One joint of our robot arm turns 270° each way, more than a fixed pin and a fixed stop can allow. We need the loose piece between them, which adds travel and then passes on the blow.

Datum is the joint's axis, with the fixed stop at the top. The turning shaft is 60 mm across. The piece has 4.4 mm of axial room, between the reducer's fixed face and a collar. A 4 mm hardened pin stands out of the collar at 35.5 mm radius, also at the top when the joint is at zero, and reaches to 1 mm from the reducer's fixed face, with a 0.5 mm chamfer at its tip. The fixed stop's pads lie between 42 and 50 mm radius, with faces 14° either side of the top.

The joint must stop about 2° beyond its 270°. Peak torque is 44 N·m. 3,000 a year, in a closed, dry housing.

The travel is shared between a slot for the pin and a tab for the pads. The pin runs 113.8° in the slot, then carries the ring round for another 158° until the tab meets a pad. Together that is about 272°.

All of this is one flat outline, so it is laser cut from 4 mm S355 and zinc plated. That leaves 0.4 mm of axial play. The bore is 60.6 mm, so the ring turns freely on the shaft. Its 82 mm outside passes the pads with 1 mm to spare.

The slot is 5 mm wide and spans 113° each way at 35.5 mm radius. At its end the pin presses with 44 / 0.0355 = 1.24 kN over at least 2.5 mm of its length behind the chamfer, or at most 124 MPa, and pushes into the solid part of the ring.

The tab lies opposite the slot's middle. It is 16° wide and reaches 48 mm radius, well onto the pads.

The model, in FreeCAD:

```python
"""Stop ring. The shaft's pin runs in its slot and then carries it round, so that the joint can turn about 272° each way before the tab meets a pad."""

import math
import FreeCAD as App
import Part
from FreeCAD import Vector

SHAFT = 60
STOP_RING, STOP_RING_THICK, STOP_PIN_RADIUS = 82, 4, 35.5
STOP_SLOT, STOP_TAB, STOP_TAB_REACH = 113, 8, 48  # half the arcs of slot and tab


def polar(radius, degrees):
    return Vector(radius * math.cos(math.radians(degrees)), radius * math.sin(math.radians(degrees)), 0)


def plate(curves):
    wire = Part.Wire([curve.toShape() for curve in curves])
    return Part.Face(wire).extrude(Vector(0, 0, STOP_RING_THICK))


# Ring with its tab
left, right = -90 - STOP_TAB, STOP_TAB - 90
a, b = polar(STOP_RING / 2, right), polar(STOP_RING / 2, left)
c, d = polar(STOP_TAB_REACH, left), polar(STOP_TAB_REACH, right)
ring = plate([
    Part.Arc(a, polar(STOP_RING / 2, 90), b),
    Part.LineSegment(b, c),
    Part.LineSegment(c, d),
    Part.LineSegment(d, a),
])

bore = Part.makeCylinder(SHAFT / 2 + 0.3, STOP_RING_THICK)

# Slot for the pin, with round ends
r = 5 / 2
start, end = 90 - STOP_SLOT, 90 + STOP_SLOT
inner, outer = STOP_PIN_RADIUS - r, STOP_PIN_RADIUS + r
slot = plate([
    Part.Arc(polar(outer, start), polar(outer, 90), polar(outer, end)),
    Part.Arc(polar(outer, end), polar(STOP_PIN_RADIUS, end) + polar(r, end + 90), polar(inner, end)),
    Part.Arc(polar(inner, end), polar(inner, 90), polar(inner, start)),
    Part.Arc(polar(inner, start), polar(STOP_PIN_RADIUS, start) + polar(r, start - 90), polar(outer, start)),
])

result = ring.cut(bore).cut(slot).removeSplitter()
Part.show(result)
```
